A worm reducer's aluminium case is open at the rear, where its wheel goes in. This part closes it and carries the rear bearing of the wheel's hub. Zero is the face it seats on, a 0.5 mm shim pack on the case; depths go inward, x is horizontal (to the left, seen from outside) and z up from the hub's axis.

- Case: bore 110 mm, sealed by a 106 x 2.5 mm O-ring; six M6 threads on a 124 mm circle, the first on x.
- Bearing: 75 x 16 mm, from 6.5 to 22.5 mm deep. Load up to 2.1 kN radial, 0.54 kN axial.
- Seal: 45 x 62 x 8 mm, round the hub.
- Outside, M6 screws hold a flat switch plate at x, z -43, -19 and -30, 36, and a guard at 41, ±16. The plate also reaches over three of the case threads.
- Warm gear oil inside must not leak.
- Make 300 a year.

Everything that matters here is round and must share one axis: spigot, bearing seat and seal seat. They are turned in one chucking, from 6061 bar, which needs no pattern at 300 a year.

The bearing sits deep in the case, so an 87 mm boss reaches 22.5 mm in to it. Its load is light: 2,100 / (75 x 16) = 1.8 MPa on the seat. A shoulder behind the bearing takes the axial push, and the shim pack sets the play.

The flange is 138 mm across and 10 mm thick. Counterbores 6.5 mm deep hide the 6 mm screw heads, so the switch plate lies flat, and leave 3.5 mm under them.

The four threads for plate and guard stand where flange and spigot together are 25 mm thick. Their 17 mm drillings therefore end in solid metal, and no oil can creep out along the screws. The O-ring lies in a groove in the spigot, 7 mm under the flange.

The part in CadQuery (millimetres):

```python
"""Reducer cover. z = 0 lies on the shim, and z points out of the case; the brief's upward z is -y here."""

import cadquery as cq

SPIGOT_PLAY = 0.07  # f7 in H7, off a wide pilot that centres a cover or flange
SHIM = 0.5  # a pack that is chosen in steps of 0.05 to set a pair of bearings; drawn and cut as one leaf
EDGE = 0.5
PITCH = {2.5: 0.45, 4: 0.7, 5: 0.8, 6: 1, 8: 1.25, 10: 1.5, 12: 1.75}
CLEAR = {4: 4.5, 6: 6.6, 8: 9, 12: 13.5}
COUNTERBORE = {6: 11, 8: 13.5}
HUB_BEARING = (45, 75, 16)  # 6009
HUB_SEAT_D = HUB_BEARING[1] - 0.02  # N7, in aluminium
HUB_SEAL = (45, 62, 8)
O_RING = (106, 2.5)
O_GROOVE_W = 3.4
O_RING_Z = -7
SPIGOT_D, LID_D, LID_SCREW_R, LID_SCREWS, LID_SINK = 110, 138, 62, 6, 6.5
REDUCER_COVER_T = 10
CASE_REAR = 48
REDUCER_COVER_Y = CASE_REAR + SHIM
HUB_SHOULDER_Y = 26
HUB_BOSS_D = 87
PLATE_SCREWS, PLATE_THREAD_L = [(-43, -19), (-30, 36)], 14
GUARD_SCREWS = [(41, -16), (41, 16)]


def tap(body, places, d, depth):
    """Blind metric threads in the top face, drilled three pitches deeper."""
    for hole_d, hole_depth in [(d, depth), (round(d - PITCH[d], 1), depth + 3 * PITCH[d])]:
        body = body.faces(">Z").workplane(origin=(0, 0, 0)).pushPoints(places).hole(hole_d, hole_depth)
    return body


def o_groove(r, ring, z):
    """Outline points of an O-ring's groove in a spigot, from above."""
    half = O_GROOVE_W / 2
    return [(r, z + half), (ring[0] / 2, z + half), (ring[0] / 2, z - half), (r, z - half)]


r, nose, seat, seal = (SPIGOT_D - SPIGOT_PLAY) / 2, HUB_SHOULDER_Y - REDUCER_COVER_Y, HUB_SEAT_D / 2, HUB_SEAL[1] / 2
outline = [
    (seal, REDUCER_COVER_T - 1), (seal + EDGE, REDUCER_COVER_T), (LID_D / 2 - EDGE, REDUCER_COVER_T), (LID_D / 2, REDUCER_COVER_T - EDGE), (LID_D / 2, 0),
    (r, 0), *o_groove(r, O_RING, O_RING_Z), (r, -13), (r - 1, -15), (HUB_BOSS_D / 2, -15),
    (HUB_BOSS_D / 2, nose), (seat + EDGE, nose), (seat, nose + EDGE), (seat, nose + HUB_BEARING[2]), (seal, nose + HUB_BEARING[2]),
]
cover = (
    cq.Workplane("XZ")
    .polyline(outline)
    .close()
    .revolve(360, (0, 0), (0, 1))
    .faces(">Z")
    .workplane(origin=(0, 0, 0))
    .polarArray(LID_SCREW_R, 0, 360, LID_SCREWS)
    .cboreHole(CLEAR[6], COUNTERBORE[6], LID_SINK)
)
cover = tap(cover, [(x, -z) for x, z in PLATE_SCREWS + GUARD_SCREWS], 6, PLATE_THREAD_L)

result = cover
```
